A camera swings on two 10 mm shafts in the walls of a fork. At each one I need an insert that holds a bearing and seals the shaft; 400 a year. Depths run from the wall's outer face.

The wall is 5.5 mm thick, with an 18 mm bore and a 19.5 mm counterbore 1 mm deep. The dry side is outside; water and grit are inside. The camera's flank passes 7 mm deep. The outer face must end flush.

The bearing is 10 × 15 × 3 mm, on the dry side. The shaft seal is a greased X-ring, 10 × 1.8 mm, that must hold water one way and a small air charge the other, without much friction. The insert itself also needs sealing in the wall, with 1 mm cord.

Bearing and seal go one behind the other in a turned 303 sleeve, so both are bored in line. Stainless gives the X-ring's groove walls that don't corrode on the wet side.

The sleeve is 6.7 mm long: flush outside, 1.2 mm proud of the wall inside and 0.3 mm short of the camera. It is 18.02 mm across for a light press, and a 1 mm thick flange sets its depth.

The bearing seat is 14.99 mm, a light fit because so thin a ring would pinch. The X-ring lies in a closed groove of 13.1 mm, so pressure from either side can't push it out. The groove leaves 1.55 mm for a 1.8 mm section, a 14% squeeze that keeps friction low. The bore beside it is 10.2 mm, close enough to keep coarse grit off.

Outside, a groove 1.4 wide and 0.75 deep takes the cord and leaves 1.7 mm of wall over the X-ring.

CAD program (CadQuery, mm):

```python
"""Swing cartridge.

z runs outward along the shaft from the camera's middle: the wall's outer face is at z = 31, so a depth d in the brief is z = 31 - d.
"""

import cadquery as cq

PRESS = 0.02
SIDES = (1, -1)  # left, right
SEAL_GROOVE = {2: (2.7, 1.5), 1.5: (2.1, 1.15), 1: (1.4, 0.75)}  # O-ring cord: width and depth of its groove


def ring_groove(d, z, cord=1.5):
    """Outline of an O-ring's groove in a spigot of this diameter."""
    width, depth = SEAL_GROOVE[cord]
    root = round(2 * d) / 2 - 2 * depth
    return [(d, z - width / 2), (root, z - width / 2), (root, z + width / 2), (d, z + width / 2)]


CHEEK_OUT = 31
SWING_BEARING = (10, 15, 3, 11.6)  # 6700
SWING_SEAT = SWING_BEARING[1] - PRESS / 2  # K7, for the thin ring
SWING_SEAL_Y = 26
SWING_GROOVE, SWING_LAND = (13.1, 2.1), (10.2, 27.7)  # diameter and width of the closed groove for an X-ring 10 x 1.8; the bore beside it and its end
SWING_GROOVE_YS = [SWING_SEAL_Y + s * SWING_GROOVE[1] / 2 for s in SIDES]
CARTRIDGE_D, CARTRIDGE_Y, CARTRIDGE_FLANGE, CARTRIDGE_RING_Y = 18, 24.3, (19.5, 1), 27.1
SWING_CARTRIDGE = [(SWING_LAND[0], CARTRIDGE_Y, 0.2), (CARTRIDGE_D + PRESS, CARTRIDGE_Y, 0.4), *ring_groove(CARTRIDGE_D + PRESS, CARTRIDGE_RING_Y, 1),
                   (CARTRIDGE_D + PRESS, CHEEK_OUT - CARTRIDGE_FLANGE[1]), (CARTRIDGE_FLANGE[0] - 0.1, CHEEK_OUT - CARTRIDGE_FLANGE[1]), (CARTRIDGE_FLANGE[0] - 0.1, CHEEK_OUT),
                   (SWING_SEAT, CHEEK_OUT, 0.3), (SWING_SEAT, CHEEK_OUT - SWING_BEARING[2]), (12.5, CHEEK_OUT - SWING_BEARING[2]),
                   (12.5, SWING_LAND[1]), SWING_LAND, (SWING_LAND[0], SWING_GROOVE_YS[0]), *[(SWING_GROOVE[0], y) for y in SWING_GROOVE_YS],
                   (SWING_LAND[0], SWING_GROOVE_YS[1])]


def half_section(profile):
    """A turned outline as (radius, z), with its chamfers cut."""
    points = [cq.Vector(p[0] / 2, p[1]) for p in profile]
    section = []
    for k, (here, given) in enumerate(zip(points, profile)):
        ends = [here + (points[j % len(points)] - here).normalized() * given[2] for j in (k - 1, k + 1)] if len(given) == 3 else [here]
        section += [(p.x, p.y) for p in ends]
    return section


result = cq.Workplane("XZ").polyline(half_section(SWING_CARTRIDGE)).close().revolve(360, (0, 0), (0, 1))
```
